Background: a Ø74 mm supply hose rises beside a robot and must be gripped clear of the turning column, so that the arm can swing past.

Datum: the centre of a vertical machined pad on the column, seen from outside.
- The pad has four M8 threads, 68 mm across by 44 high.
- A cable conduit leaves straight out of the pad's centre. Its fitting measures 54 mm across corners and must stay in place. The conduit is Ø39 and is connected at both ends before the bracket goes on.
- The hose clamp's back face is parallel to the pad, 285 mm out, 80 to the right and 155 up. Two M8 screws hold it, 104 apart, on a line that rises 8° to the right. Its foot is 128 × 56, and the hose's axis lies 48 in front of that face.
- The hose's weight and jerks come to 100 N, in any direction.
- Dry workshop.
- Make 200 a year.

The clamp lies out, up and to one side of the pad, and a conduit blocks the direct line. One folded strip solves this: a foot down over the pad, a level web above the conduit, and an upright leg for the clamp. The web's underside is 46 mm above the conduit's axis, 19 clear of the fitting. The foot has a Ø60 hole round the fitting. A closed hole couldn't be put over the connected conduit, so a slot 42 mm wide, 3 more than the conduit, opens it through the foot's lower edge. The bracket is lowered over the conduit in front of the fitting, then pushed back against the pad. The slot takes no width at the upper screws, and leaves 8.5 mm beside the holes of the lower ones.

The web is cut on the skew, which gives the 80 mm offset without a third bend. It widens from 96 mm at the foot to 130 at the clamp.

I choose 6 mm S235, laser-cut and folded at an inside radius of 6. In the worst direction the hose's 100 N acts 356 mm from the foot's upper screws, which is 36 N m. The holes leave 37 mm of width there, so the stress is about 160 MPa, two thirds of the yield. The clamp's holes are Ø10 for M8, so it can be lined up with the hose.

The part in CadQuery (millimetres):

```python
"""Hose bracket. The origin is on the web's upper face, 40 mm right of the pad's centre, 142.5 out and 52 up; x points right, y outward and z down."""

import cadquery as cq

CLEAR = {3: 3.4, 4: 4.5, 5: 5.5, 6: 6.6, 8: 9, 10: 11, 12: 13.5, 16: 17}

SIDE_PAD = cq.Vector(10, -141, 306)  # the pad's centre in the robot's coordinates: x points right, y into the column and z up

HOLDER_REACH, HOLDER_Z, HOLDER_T, HOLDER_TILT, HOLDER_CRANK = 285, 358, 6, 8, 80
CLAMP_SPAN = 104
HOLDER_W, HOLDER_FOOT, HOLDER_END = 130, 96, HOLDER_REACH / 2 - 2 * HOLDER_T
HOLDER_SLOT, FOOT_END, FOOT_MIDDLE = 42, HOLDER_Z - SIDE_PAD.z + 26, HOLDER_Z - SIDE_PAD.z - 2 * HOLDER_T  # the slot's width; the foot's lower edge and the middle of its round hole, from the bend

FACE = HOLDER_REACH / 2  # the outer faces of both flanges
BEND = 2 * HOLDER_T  # the bends' outer radius
FOOT_X, CLAMP_X = -HOLDER_CRANK / 2, HOLDER_CRANK / 2
FOOT_LOW, HOLE_Z = BEND + FOOT_END, BEND + FOOT_MIDDLE
CLAMP_TOP = -HOLDER_T - 128

# The folded section: the foot goes down at one end, the clamp's flange up at the other
section = (
    cq.Workplane("YZ")
    .moveTo(-FACE, FOOT_LOW)
    .lineTo(-FACE, BEND)
    .tangentArcPoint((-HOLDER_END, 0), relative=False)
    .lineTo(HOLDER_END, 0)
    .tangentArcPoint((FACE - HOLDER_T, -HOLDER_T), relative=False)
    .lineTo(FACE - HOLDER_T, CLAMP_TOP)
    .lineTo(FACE, CLAMP_TOP)
    .lineTo(FACE, -HOLDER_T)
    .tangentArcPoint((HOLDER_END, HOLDER_T), relative=False)
    .lineTo(-HOLDER_END, HOLDER_T)
    .tangentArcPoint((HOLDER_T - FACE, BEND), relative=False)
    .lineTo(HOLDER_T - FACE, FOOT_LOW)
    .close()
    .extrude(200, both=True)
)

# The cranked outline, seen from above
plan = (
    cq.Workplane("XY")
    .polyline([
        (CLAMP_X + HOLDER_W / 2, FACE),
        (CLAMP_X + HOLDER_W / 2, HOLDER_END - 25),
        (FOOT_X + HOLDER_FOOT / 2, 25 - HOLDER_END),
        (FOOT_X + HOLDER_FOOT / 2, -FACE),
        (FOOT_X - HOLDER_FOOT / 2, -FACE),
        (FOOT_X - HOLDER_FOOT / 2, 25 - HOLDER_END),
        (CLAMP_X - HOLDER_W / 2, HOLDER_END - 25),
        (CLAMP_X - HOLDER_W / 2, FACE),
    ])
    .close()
    .extrude(200, both=True)
)

holder = section.intersect(plan).edges("|Y and (>Z or <Z)").fillet(6)

# the slot lets the foot down over the connected conduit
foot = cq.Workplane("XZ", origin=(FOOT_X, -FACE, HOLE_Z))
slot = foot.rect(HOLDER_SLOT, 2 * (FOOT_LOW - HOLE_Z)).extrude(-HOLDER_T)
slot = slot.intersect(
    cq.Workplane("XY", origin=(FOOT_X, -FACE, HOLE_Z)).rect(100, 100).extrude(100)
)
holder = (
    holder.cut(slot)
    .edges(cq.selectors.BoxSelector(
        (FOOT_X - HOLDER_SLOT / 2 - 1, -FACE - 1, FOOT_LOW - 1),
        (FOOT_X + HOLDER_SLOT / 2 + 1, -FACE + HOLDER_T + 1, FOOT_LOW + 1),
    ))
    .fillet(3)
)

HOLDER_HOLES = (
    foot.rarray(68, 44, 2, 2).circle(CLEAR[8] / 2).extrude(-HOLDER_T)
    .union(foot.circle(60 / 2).extrude(-HOLDER_T, combine=False))
)
HOSE_CLAMP_HOLES = (
    cq.Workplane("XZ", origin=(CLAMP_X, FACE, -103))
    .transformed(rotate=(0, 0, -HOLDER_TILT))
    .rarray(CLAMP_SPAN, 1, 2, 1)
    .circle(10 / 2)
    .extrude(HOLDER_T)
)

result = holder.cut(HOLDER_HOLES).cut(HOSE_CLAMP_HOLES)
```
